Ten of these go into every robot hand, two to each screw drive: 10,000 a year. One sits on a gearmotor's shaft, its twin on a lead screw 10 mm away, and both turn at the same speed, up to 2,000 rpm.

Both shafts are 3 mm across with a flat 1 mm from the axis. Each gear runs in a pocket 11.4 mm across, with 3.6 mm between floor and lid. The highest torque is 52 mN m, in either direction and in short bursts. The screw's gear also passes on the screw's push, up to 164 N: a collar 5.5 mm across bears on one face, and 0.15 mm off the other lies a thrust bearing's washer, 5.8 mm across. That gap is the screw's end float. Grease is put in once. Fitters work by hand and should not have to look which way round a gear goes.

Equal speeds at 10 mm centres give two gears of 10 mm pitch diameter. With module 0.5 that makes 20 teeth, enough to avoid undercut at 20°, and an outside of 11 mm, which clears the pocket by 0.2 mm all round.

The tooth force is 52 mN m / 5 mm, about 10 N. On a face of 3 mm that bends the tooth with 10.4 / (3 × 0.5 × 0.32), about 22 MPa, well within sintered steel. A face of 3 mm also leaves 0.3 mm to the pocket's lid and floor. On the screw it sets the end float of 0.15 mm, so the thickness is held to ±0.05 mm. The push of 164 N bears on the ring between lead-in and collar, 3.6 to 5.5 mm across or 13.6 mm², with 12 MPa, which is light.

At 10,000 a year a pressing die pays. It forms teeth and D-shaped bore in one stroke, with no cutting. The bore is 0.06 mm over the shaft, which leaves room for a retaining compound. Both its ends have a lead-in, and the gear is the same from either side. The teeth are thinned by 0.06 mm, which gives a pair 0.12 mm of backlash.

CAD program (build123d, mm):

```python
"""Spur gear."""

import math
from build123d import *

UP = (0, 0, 1)
DOWN = (0, 0, -1)
LEAD_IN = 0.3  # at the mouth of a fit
MODULE, GEAR_TEETH, GEAR_T, BACKLASH = 0.5, 20, 3, 0.06
SHAFT, SHAFT_FLAT = 3, 1


def along_z(face, z0, z1, mode=Mode.ADD):
    return extrude(Plane.XY.offset(z0) * face, z1 - z0, dir=UP, mode=mode)


def gear_face(teeth, module=MODULE, shift=0):
    """Involute teeth of 20 degrees, one on +x; shift in mm."""
    pitch = module * teeth / 2
    base, root, crest = pitch * math.cos(math.radians(20)), pitch - 1.25 * module + shift, pitch + module + shift
    involute = lambda r: math.tan(math.acos(base / r)) - math.acos(base / r)
    half = lambda r: (math.pi * module / 2 + 2 * shift * math.tan(math.radians(20)) - BACKLASH) / (2 * pitch) + involute(pitch) - involute(max(r, base)) + 0.2 * module / r * (r == root < base)
    polar = lambda r, a: Vector(r * math.cos(a), r * math.sin(a))
    radii, edges = [root, *(max(root, base) + (crest - max(root, base)) * k / 4 for k in range(1, 5))], []
    for k in range(teeth):
        a, step = 2 * math.pi * k / teeth, 2 * math.pi / teeth
        rise, fall = [polar(r, a - half(r)) for r in radii], [polar(r, a + half(r)) for r in radii[::-1]]
        edges += [Edge.make_spline(rise), Edge.make_three_point_arc(rise[-1], polar(crest, a), fall[0]), Edge.make_spline(fall),
                  Edge.make_three_point_arc(fall[-1], polar(root, a + step / 2), polar(root, a + step - half(root)))]
    return Face(Wire(edges))


def d_shape(d, flat):
    """A shaft's section, its flat toward +y."""
    x = math.sqrt(d * d / 4 - flat * flat)
    return Face(Wire([Edge.make_line((x, flat), (-x, flat)), Edge.make_three_point_arc((-x, flat), (0, -d / 2), (x, flat))]))


def d_bore(d, flat, z0, z1):
    """For a shaft with a flat, with a lead-in at each end."""
    along_z(d_shape(d + 0.06, flat + 0.05), z0, z1, Mode.SUBTRACT)
    for z, into in ((z0, UP), (z1, DOWN)):
        add(Solid.make_cone(d / 2 + LEAD_IN, flat, d / 2 + LEAD_IN - flat, Plane((0, 0, z), z_dir=into)), mode=Mode.SUBTRACT)


with BuildPart() as gear:
    along_z(gear_face(GEAR_TEETH), 0, GEAR_T)
    d_bore(SHAFT, SHAFT_FLAT, 0, GEAR_T)

result = gear.part
```
